- What it does: joins a soft tyre to the steel pin of a toy car's small steering wheel, so that all three turn together.
- Datum: the wheel's middle plane, on the pin's axis.
- Pin: 2 mm, with a straight knurl under the hub. A head 4.4 mm across starts 6.4 mm outward of the datum.
- Tyre: soft elastomer, 21.6 mm outside and 5.5 mm wide, centred on the datum. It must not creep round or peel off sideways.
- On the inward side a bearing's nose ends 10.1 mm from the datum.
- Loads: 110 N across the pin, or 88 N along it toward the head.
- Dry, indoors; 100,000 a year.

Glue between a soft tyre and a slippery plastic is a poor bet, so the hub holds the tyre by shape. A web 14 mm across and 1.6 mm thick stands in the middle of an 8 mm drum. Six 1.6 mm holes pierce it, and the elastomer flows through them when the tyre is moulded round the hub. The web stops it sideways and the plugs stop it turning.

The drum stands 0.3 mm proud of the tyre at each end, so the second mould can hold and seal on it.

On the outward side a thin sleeve runs on to the pin's head. The 88 N then goes straight into the head, at about 14 MPa on the sleeve's end, and not through the press fit. The 1.94 mm bore grips the pin along about 9 mm.

It is injection moulded in acetal, which is stiff enough to keep that grip. The mould parts at the web, and the tyre hides the gate.

CAD program (build123d, mm):

```python
"""Fifth-wheel hub. A drum with a pierced web, and a sleeve that stops on the pin's head.

z runs outward along the pin's axis, from the tyre's inward face; the wheel's middle plane is at z = 2.75.
"""

from build123d import *

WALL = 1.6
LEAD_IN = 0.3
FIFTH_ARM = 14.3
FIFTH_WIDTH = 5.5
FIFTH_HUB_R = 4
FIFTH_HUB_PROUD, FIFTH_SLEEVE_R = 0.3, 1.9  # the hub's ends beyond the tyre, and its sleeve on the far side
FIFTH_WEB_R, FIFTH_KEYS, FIFTH_KEY_D = 7, 6, 1.6  # the hub's pierced web, round which the tyre is moulded
PIN_GRIP = 1.94
ROLLER = (20.7, 23.9)


def about(middle, half):
    return middle - half, middle + half


def turned(profile):
    with BuildPart() as body:
        with BuildSketch(Plane.XZ):
            Polygon(*profile, align=None)
        revolve(axis=Axis.Z)
    return body.part


near, far, web = -FIFTH_HUB_PROUD, FIFTH_WIDTH + FIFTH_HUB_PROUD, about(FIFTH_WIDTH / 2, WALL / 2)
end, bore = ROLLER[0] - FIFTH_ARM + FIFTH_WIDTH / 2, PIN_GRIP / 2
with BuildPart() as hub:
    add(turned([(bore, near), (FIFTH_HUB_R, near), (FIFTH_HUB_R, web[0]), (FIFTH_WEB_R, web[0]), (FIFTH_WEB_R, web[1]), (FIFTH_HUB_R, web[1]),
                (FIFTH_HUB_R, far), (FIFTH_SLEEVE_R + 0.1, far), (FIFTH_SLEEVE_R, end), (bore + LEAD_IN, end), (bore, end - LEAD_IN)]))
    with Locations((0, 0, FIFTH_WIDTH / 2)), PolarLocations((FIFTH_HUB_R + FIFTH_WEB_R - 0.4) / 2, FIFTH_KEYS):
        Cylinder(FIFTH_KEY_D / 2, 2 * WALL, mode=Mode.SUBTRACT)

result = hub.part
```
